Design the panel that carries the air valves at the back of a robot tool. Datum: midway between the lower screws of its two posts; x right, z up, in mm.

- Posts: M6 at x ±198, z 0 and 52.
- Four slide valves behind: centres x 7, 48, 89, 130; M4 screws at z 51 and 73, entering 6 mm; two 3 mm pegs each at ±12, z 62, 2.5 long. Their fittings point forward over the panel and need everything above z 83 clear.
- Gripper valves behind: M3 at x -163 and -147, z 57; x -93 and -77, z 9.
- Lock valve behind: M3 at x -10, z -18 and 2.
- Shuttle valve in front: M3 at x 91.5 and 107.5, z -29.
- Ten 6 mm tubes bend from front to back between x -5 and 142, around z 30.
- An M3 earth screw enters the top edge at x 233.

Valves weigh about 2.5 kg; allow 50 N. Indoor use, 12 a year.

Everything bolts to one flat plane, so this is a flat laser-cut panel of 6061-T6 with tapped holes and no bends. Six millimetres suits the threads: the M4 valve screws get 1.5 diameters, and the M3 earth hole, drilled 11 mm into the edge, keeps 1.5 mm of wall on each side.

The panel is 490 × 125 mm. Its top edge stops at z 83, just under the forward fittings. Its lower edge, at z -42, leaves 13 mm below the shuttle valve's screws. The right end reaches 12 mm past the earth screw.

One slot of 157 × 17 mm with 6 mm corners passes all ten tubes, so they can bend through it instead of being threaded through ten holes. The peg holes are 3.2 mm wide and only 3 mm deep, so they are drilled after cutting. One 5.5 mm hole near each end and two 3 mm holes at x -10 are left free.

The model, in build123d:

```python
"""Top plate.

x is counted as in the brief. y = 0 is the front face, and +y points to the back.
z = 0 is the lower edge, 42 below the brief's datum; the heights in the constants, 670 to 795, are the brief's plus 712.
"""

from build123d import *

DOWN = (0, 0, -1)
FRONT = (0, -1, 0)
BACK = (0, 1, 0)
LOW = (Align.CENTER, Align.CENTER, Align.MIN)
CUT = Mode.SUBTRACT
CLEARANCE = {3: 3.4, 4: 4.5, 5: 5.5, 6: 6.6, 8: 9, 10: 11}
POST_X = 198
TOP_W, TOP_T, TOP_Z, TOP_SCREWS = 490, 6, (670, 795), (712, 764)
TOP_SLOT_X = (-8, 149)
TOP_SLOT_Z = (734, 751)
TOP_HOLES = [(-235, 760), (235, 708)]
TOP_PAIR_X, TOP_PAIR_Z, TOP_PAIR = -10, (704, 742), 10  # two pairs of small holes; the lower one carries the shuttle lock
EARTH_X = 233
VALVE_X = [7 + 41 * k for k in range(4)]
VALVE_SCREW = 11
MANIFOLD_Z = 774
VALVE_PEG, PEG_HOLE, VALVE_PEG_X = 3, 3.2, 12
SPOOL_HOLES = [(-8, -9), (8, -9)]
SHUTTLE_VALVE = (99.5, 692)
GRIPPER_VALVES = [(-155, 760), (-85, 712)]


def facing(point, way, across=None):
    """A place at point whose z is way and whose x is across."""
    return Plane(point, x_dir=across, z_dir=way).location


def block(x0, x1, y0, y1, z0, z1, mode=Mode.ADD):
    with Locations(((x0 + x1) / 2, (y0 + y1) / 2, (z0 + z1) / 2)):
        Box(abs(x1 - x0), abs(y1 - y0), abs(z1 - z0), mode=mode)


def boss(d, points, way, length, mode=Mode.ADD):
    with Locations(*[facing(p, way) for p in points]):
        Cylinder(d / 2, length, align=LOW, mode=mode)


def drill(d, points, way, depth):
    boss(d, points, way, depth, CUT)


def pocket(plane, u, v, radius, depth):
    """A cut with rounded corners from u[0] to u[1] and v[0] to v[1], sunk behind the plane; here it goes right through."""
    with BuildSketch(plane) as outline:
        with Locations((sum(u) / 2, sum(v) / 2)):
            RectangleRounded(u[1] - u[0], v[1] - v[0], radius)
    extrude(outline.sketch, -depth, mode=CUT)


def spool_holes(x, z, way):
    return [(x + u, z + way * v) for u, v in SPOOL_HOLES]


at = lambda points: [(x, 0, z - TOP_Z[0]) for x, z in points]
with BuildPart() as plate:
    block(-TOP_W / 2, TOP_W / 2, 0, TOP_T, 0, TOP_Z[1] - TOP_Z[0])
    pocket(Plane.XZ, TOP_SLOT_X, [z - TOP_Z[0] for z in TOP_SLOT_Z], 6, TOP_T)
    drill(CLEARANCE[6], at([(s * POST_X, z) for s in (-1, 1) for z in TOP_SCREWS]), BACK, TOP_T)
    drill(CLEARANCE[5], at(TOP_HOLES), BACK, TOP_T)
    drill(4, at([(x, MANIFOLD_Z + s * VALVE_SCREW) for x in VALVE_X for s in (-1, 1)]), BACK, TOP_T)
    drill(3, at(spool_holes(*SHUTTLE_VALVE, 1) + [p for v in GRIPPER_VALVES for p in spool_holes(*v, -1)]), BACK, TOP_T)
    drill(3, at([(TOP_PAIR_X, z + s * TOP_PAIR) for z in TOP_PAIR_Z for s in (-1, 1)]), BACK, TOP_T)
    drill(PEG_HOLE, [(x + s * VALVE_PEG_X, TOP_T, MANIFOLD_Z - TOP_Z[0]) for x in VALVE_X for s in (-1, 1)], FRONT, VALVE_PEG)
    drill(3, [(EARTH_X, TOP_T / 2, TOP_Z[1] - TOP_Z[0])], DOWN, 11)

result = plate.part
```
